This housing of a pneumatic rotary table (4,000 a year, 0.7 MPa, proof 1.2) guides two 18 mm rack pistons at y ±15.5, z 16, measured from the table axis on the mounting face, around a 19.2 mm pinion (32 mm across its shoulder, z 32.8 to 34) whose bearings are 42 x 7 from z 34 and 21 x 5 from z 3. End caps meet it at x ±47.5 with M4 screws at y ±10.5, z 32.2 and y ±25, z 5; air crosses between them at y ±23, z 30, and the far chamber of the rear cap, which is the one at x +47.5, reaches y -2, z 25.1. It also takes a bearing retainer (four M3 at 25.75 mm radius, on the diagonals), 4 mm switches along both sides (in line with the caps' grooves at z 10 and 22), and the machine's fixings: M8 from above or M10 from below at x ±38, M6 in the top at x ±38, y ±17, 4 mm pins at (-26.5, -26.5) in both faces, and a 17 mm spigot 2.5 mm long.

Two air ways and four switch grooves run the full length, so I extrude them with the profile in 6063-T6 and avoid drilling 3 mm holes 95 mm deep. The section is 65 x 37 mm, which leaves 7 mm under the bores and 1.5 mm between each bore and the M10 thread.

Bearing seats, gear room and spigot register share one axis and are bored in line. Hard anodising gives the pistons a wear-resistant bore. Each bore mouth opens at 20 degrees over 1.5 mm so that the piston seals enter uncut, and 8 degree ramps sink the edge where the gear room breaks into the bore.

The O-ring grooves are in the end faces, 0.9 mm deep for 1.2 mm cord. Three are oval: two on the stop end, each round a bore and the air way that feeds it, and one on the rear end, round the far bore and the reach of the rear cap's chamber. So a cap that shifts on its screws still seals.

The model, in CadQuery:

```python
"""Body."""

import math
import cadquery as cq

PITCH = {3: 0.5, 4: 0.7, 5: 0.8, 6: 1.0, 10: 1.5, 12: 1.0}
TAP_DRILL = {3: 2.5, 4: 3.3, 5: 4.2, 6: 5.0, 10: 8.5, 12: 11.0}
POINT = 140  # drills of the mill and the lathe
LEAD = 0.3  # lead-in at the mouths of holes
REAM_STOCK, REAM_SHORT = 0.2, 0.6
BODY_L, BODY_W, BODY_H = 95, 65, 37
BODY_EDGE, END_EDGE = 1.0, 0.3
BORE_Z = 16
BORE_D, BORE_Y = 18, 15.5
BORE_LEAD_L, BORE_LEAD_ANGLE = 1.5, 20  # lead-in for the piston seals
WINDOW_SHIFT, WINDOW_RAMP = 1.7, 8  # ramps that sink the edge where the gear room opens into each bore
CHANNEL_D, CHANNEL_Y, CHANNEL_Z = 3, 23, 30  # lengthwise air channels
SWITCH_D, SWITCH_THROAT, SWITCH_IN = 4.3, 3.5, 2.0  # groove for a 4 mm round cylinder switch
SWITCH_ZS = (BORE_Z - 6, BORE_Z + 6)
RIB_LINE_W, RIB_LINE_DEPTH = 0.6, 0.25
RIB_LINE_ZS = (BORE_Z - 2, BORE_Z + 2)
MOUNT_X, MOUNT_SINK_D, MOUNT_SINK_DEPTH, MOUNT_LEAD = 38, 14, 8.5, 0.5  # seats an ISO 4762 M8 head
MOUNT_M, MOUNT_THREAD = 10, 15  # from below
TOP_Y, TOP_M, TOP_THREAD = 17, 6, 8
PIN_AT, PIN_D, PIN_DEPTH = (-26.5, -26.5), 4, 4  # takes an ISO 2338 4 mm dowel
CENTRING_D, CENTRING_DEPTH, CENTRING_CLEAR = 17, 2.5, 0.5  # H9 register in the mounting face, and the room over a spigot that fills it
GEAR_ROOM_D = 22
FLANGE_ROOM_D, FLANGE_ROOM_Z = 38.5, 30
CORD, GLAND_W, GLAND_DEPTH = 1.2, 1.6, 0.9  # O-rings and their grooves in the body's ends
BORE_RING_R, TIP_RING_R = 10.85, 3.1  # centre lines of the O-rings
CHANNEL_RING_D = 4
UPPER = (30, 42, 7, 33.8, 38.2)  # 6806
LOWER = (12, 21, 5, 14.9, 18.1)  # 6801
UPPER_Z, LOWER_Z = 34, CENTRING_DEPTH + CENTRING_CLEAR
LOWER_TOP = LOWER_Z + LOWER[2]
SEAT_PRESS = 0.01  # M6 seat of the lower bearing
CAP_M = 4
CAP_THREAD = 10.6
CAP_SCREWS = [(-10.5, 32.2), (10.5, 32.2), (25, 5), (-25, 5)]
LANDING = (-2, 25.1)
RING_M = 3
RING_SCREW_R = 25.75
RING_THREAD = 7.8
CAP_X = BODY_L / 2
BORE_LEAD = BORE_LEAD_L * math.tan(math.radians(BORE_LEAD_ANGLE))
SIDES = (-1, 1)  # near, far
STOP_END = cq.Plane((-CAP_X, 0, 0), (0, -1, 0), (-1, 0, 0))
REAR_END = cq.Plane((CAP_X, 0, 0), (0, 1, 0), (1, 0, 0))


def polar(r, angle):
    return r * math.cos(math.radians(angle)), r * math.sin(math.radians(angle))


MOUNT_HOLES = [(s * MOUNT_X, 0) for s in SIDES]
TOP_HOLES = [(-MOUNT_X, -TOP_Y), (MOUNT_X, -TOP_Y), (MOUNT_X, TOP_Y), (-MOUNT_X, TOP_Y)]
RING_HOLES = [polar(RING_SCREW_R, 45 + 90 * k) for k in range(4)]
BORES = [(s * BORE_Y, BORE_Z) for s in SIDES]
CHANNELS = [(s * CHANNEL_Y, CHANNEL_Z) for s in SIDES]
STOP_OVALS = [((bore, BORE_RING_R), (channel, TIP_RING_R)) for bore, channel in zip(BORES, CHANNELS)]
REAR_OVAL = ((BORES[1], BORE_RING_R), (LANDING, TIP_RING_R))


def tip(d, angle=POINT):
    """Length of a drill's point."""
    return d / 2 / math.tan(math.radians(angle / 2))


def drilled_depth(m, thread):
    """Full-diameter depth of the hole for a blind thread."""
    return round(thread + 1.5 * PITCH[m] + 0.1, 1)


def turned(outline):
    """A solid of revolution about z from (radius, length) corners."""
    return cq.Workplane("XZ").polyline(outline).close().revolve(360, (0, 0, 0), (0, 1, 0))


def turned_x(outline):
    """A solid of revolution about x from (radius, length) corners."""
    return cq.Workplane("XZ").polyline([(x, r) for r, x in outline]).close().revolve(360, (0, 0, 0), (1, 0, 0))


def hole(d, depth, lead):
    """A flat-bottomed hole that goes down from z = 0."""
    return turned([(0, 0.5), (d / 2 + lead + 0.5, 0.5), (d / 2, -lead), (d / 2, -depth), (0, -depth)])


def tapped(m, thread, drilled=None):
    """A blind tapped hole that goes down from z = 0."""
    core, drilled = TAP_DRILL[m], drilled or drilled_depth(m, thread)
    return turned([(0, 0.5), (m / 2 + LEAD + 0.5, 0.5), (m / 2, -LEAD), (m / 2, -thread), (core / 2, -thread), (core / 2, -drilled), (0, -drilled - tip(core))])


def reamed(d, depth, lead=LEAD):
    """A blind reamed hole that goes down from z = 0; the drill goes a little deeper."""
    r, drill, drilled = d / 2, round(d - REAM_STOCK, 1) / 2, depth + REAM_SHORT
    return turned([(0, 0.5), (r + lead + 0.5, 0.5), (r, -lead), (r, -depth), (drill, -depth), (drill, -drilled), (0, -drilled - tip(2 * drill))])


def placed(tool, plane, points):
    """Copies of a tool at points of a plane."""
    return cq.Workplane(plane).pushPoints(points).eachpoint(lambda loc: tool.val().moved(loc), True)


def oval_points(big, small, inset=0.0):
    """The four tangent points, anticlockwise, of an oval round two circles, each (middle, radius)."""
    (start, r0), (end, r1) = big, small
    toward = math.degrees(math.atan2(end[1] - start[1], end[0] - start[0]))
    spread = math.degrees(math.acos((r0 - r1) / math.dist(start, end)))
    at = lambda centre, r, angle: tuple(c + v for c, v in zip(centre, polar(r - inset, angle)))
    return at(start, r0, toward - spread), at(end, r1, toward - spread), at(end, r1, toward + spread), at(start, r0, toward + spread)


def oval_gland(plane, big, small):
    """An oval O-ring groove that goes down from a plane."""
    gland = cq.Workplane(plane)
    for inset in (-GLAND_W / 2, GLAND_W / 2):
        a, b, c, d = oval_points(big, small, inset)
        gland = (
            gland.moveTo(*a)
            .lineTo(*b)
            .tangentArcPoint(c, relative=False)
            .lineTo(*d)
            .tangentArcPoint(a, relative=False)
            .close()
        )
    return gland.extrude(-GLAND_DEPTH)


def section_grooves():
    """The grooves and channels of the extruded section, with y across and z up as its x and y."""
    return (
        cq.Sketch()
        .push([(s * (BODY_W / 2 - SWITCH_IN), z) for s in SIDES for z in SWITCH_ZS])
        .circle(SWITCH_D / 2)
        .push([(s * BODY_W / 2, z) for s in SIDES for z in SWITCH_ZS])
        .rect(2 * SWITCH_IN, SWITCH_THROAT)
        .push([(s * BODY_W / 2, z) for s in SIDES for z in RIB_LINE_ZS])
        .polygon([(-RIB_LINE_DEPTH, 0), (0, -RIB_LINE_W / 2), (RIB_LINE_DEPTH, 0), (0, RIB_LINE_W / 2), (-RIB_LINE_DEPTH, 0)])
        .push(CHANNELS)
        .circle(CHANNEL_D / 2)
        .reset()
        .clean()
    )


def window_ramps():
    """Two cones back to back along x. They stand off a bore's axis toward the pinion, and leave whole the side that bears the wear rings."""
    r, slope = BORE_D / 2, math.tan(math.radians(WINDOW_RAMP))
    length = WINDOW_SHIFT / slope + 1
    return turned_x([(0, -length), (r - length * slope, -length), (r, 0), (r - length * slope, length), (0, length)])


top = cq.Plane((0, 0, BODY_H), (1, 0, 0), (0, 0, 1))
bottom = cq.Plane((0, 0, 0), (1, 0, 0), (0, 0, -1))
lower_r, upper_r, room_r = (LOWER[1] - SEAT_PRESS) / 2, UPPER[1] / 2, GEAR_ROOM_D / 2

body = (
    cq.Workplane("XY")
    .box(BODY_L, BODY_W, BODY_H, centered=(True, True, False))
    .edges("|X")
    .chamfer(BODY_EDGE)
    .faces("|X")
    .edges()
    .chamfer(END_EDGE)
)
body = body.cut(cq.Workplane("YZ").placeSketch(section_grooves()).extrude(CAP_X + 1, both=True))

# Cylinder bores, with a lead-in for the seals, and the threads of the cap screws
r = BORE_D / 2
bore = turned_x([(0, -CAP_X), (r + BORE_LEAD, -CAP_X), (r, BORE_LEAD_L - CAP_X), (r, CAP_X - BORE_LEAD_L), (r + BORE_LEAD, CAP_X), (0, CAP_X)])
for y, z in BORES:
    body = body.cut(bore.translate((0, y, z)))
for s in SIDES:
    body = body.cut(window_ramps().translate((0, s * (BORE_Y - WINDOW_SHIFT), BORE_Z)))
for end in (STOP_END, REAR_END):
    body = body.cut(placed(tapped(CAP_M, CAP_THREAD), end, CAP_SCREWS))

# O-ring grooves
for ring in STOP_OVALS:
    body = body.cut(oval_gland(STOP_END, *ring))
body = body.cut(oval_gland(REAR_END, *REAR_OVAL))
body = body.cut(
    cq.Workplane(REAR_END)
    .pushPoints([BORES[0]])
    .circle(BORE_RING_R + GLAND_W / 2)
    .circle(BORE_RING_R - GLAND_W / 2)
    .extrude(-GLAND_DEPTH)
)
body = body.cut(cq.Workplane(REAR_END).pushPoints(CHANNELS).circle(CHANNEL_RING_D / 2 + CORD).extrude(-GLAND_DEPTH))

# Register, both bearing seats and the gear room, in one line
body = body.cut(
    turned([(0, 0), (CENTRING_D / 2 + LEAD, 0), (CENTRING_D / 2, LEAD), (CENTRING_D / 2, LOWER_Z), (lower_r, LOWER_Z),
            (lower_r, LOWER_TOP - LEAD), (lower_r + LEAD, LOWER_TOP), (room_r, LOWER_TOP),
            (room_r, FLANGE_ROOM_Z), (FLANGE_ROOM_D / 2, FLANGE_ROOM_Z), (FLANGE_ROOM_D / 2, UPPER_Z), (upper_r, UPPER_Z),
            (upper_r, BODY_H - LEAD), (upper_r + LEAD, BODY_H), (0, BODY_H)])
)

# Mounting holes
body = (
    body.cut(placed(hole(MOUNT_SINK_D, MOUNT_SINK_DEPTH, MOUNT_LEAD), top, MOUNT_HOLES))
    .cut(placed(tapped(MOUNT_M, MOUNT_THREAD, BODY_H), bottom, MOUNT_HOLES))
    .cut(placed(tapped(TOP_M, TOP_THREAD), top, TOP_HOLES))
    .cut(placed(tapped(RING_M, RING_THREAD), top, RING_HOLES))
)
pin_hole = reamed(PIN_D, PIN_DEPTH)
body = body.cut(placed(pin_hole, top, [PIN_AT]))
body = body.cut(placed(pin_hole, cq.Plane((*PIN_AT, 0), (1, 0, 0), (0, 0, -1)), [(0, 0)]))

result = body
```
